This cross plate joins the two arms of a track idler's yoke and takes the push of the tensioner's rod. Positions are from the idler axle's height and the track's middle plane.

- Arms, in front: end faces 20 wide and 45 high, centred 55.5 to either side, each with two M10 threads 12 above and 12 below axle height.
- Rod, behind: 50 across, centred 15 above axle height, with an M12 thread in its end.
- The idler, radius 130, turns in front; the arms end 138 behind its axle.
- The plate slides between rails that leave a slot 47 high, from 57 outward. The beam's walls are at 67 and its top is 72 above the axle.
- Load: 62 kN from the rod when the drive stalls astern.
- Mud. We build 100 a year.

The rod pushes in the middle and the arms hold the ends, so the plate bends. It is plasma cut from 25 mm S355. At the rod's centre, 31 kN × 45 mm / 5.95 cm³ gives 235 MPa with the screw hole taken out, against a yield of about 345.

Its outline is a bar 129 × 43, which stays 1 mm inside the arms' edges and so passes between the rails. A disc of 76 round the rod's centre gives the rod a full seat and adds height where the bending is greatest. Radii of 12.5 blend the two.

The idler's rim passes 8 mm in front, too close for a raised M12 head, so the rod's screw is countersunk. The arms' screws go in from behind through four 11 mm holes, where their heads have room.

The model, in CadQuery:

```python
"""Yoke plate. y is up and z points forward: the arms meet the face at z = 0, and the piston rod stands on the back."""

import cadquery as cq

IDLER_Z = 200
BEAM_W = 150
BEAM_T = 8
ARM_H = 45
ARM_T = 20
ARM_PLAY = 1.5
ARM_SCREWS = 24
YOKE_PLATE_T, YOKE_BOSS_D, YOKE_INSET = 25, 76, 1
TENSIONER_Z = 215  # height of the rod's centre, from the same datum as IDLER_Z
INSIDE = BEAM_W / 2 - BEAM_T
ARM_Y = INSIDE - ARM_PLAY - ARM_T / 2
CLEARANCE = {4: 4.5, 8: 9, 10: 11, 12: 13.5}


def sink(d):
    """Diameter of the countersink for an ISO 10642 screw, which then lies 0.1 deep."""
    return round(2.24 * d + 0.2, 2)


AXLE_HALF = ARM_Y + ARM_T / 2
TENSIONER_RISE = TENSIONER_Z - IDLER_Z

boss = cq.Workplane("XY").center(0, TENSIONER_RISE).circle(YOKE_BOSS_D / 2).extrude(-YOKE_PLATE_T)

plate = (
    cq.Workplane("XY")
    .rect(2 * (AXLE_HALF - YOKE_INSET), ARM_H - 2 * YOKE_INSET)
    .extrude(-YOKE_PLATE_T)
    .union(boss)
    .edges("|Z")
    .filter(lambda e: abs(e.Center().x) < YOKE_BOSS_D / 2 - 0.1)
    .fillet(YOKE_PLATE_T / 2)
    .faces(">Z")
    .workplane(origin=(0, 0, 0))
    .pushPoints([(0, TENSIONER_RISE)])
    .cskHole(CLEARANCE[12], sink(12), 90)
    .rarray(2 * ARM_Y, ARM_SCREWS, 2, 2)
    .hole(CLEARANCE[10])
)

result = plate
```
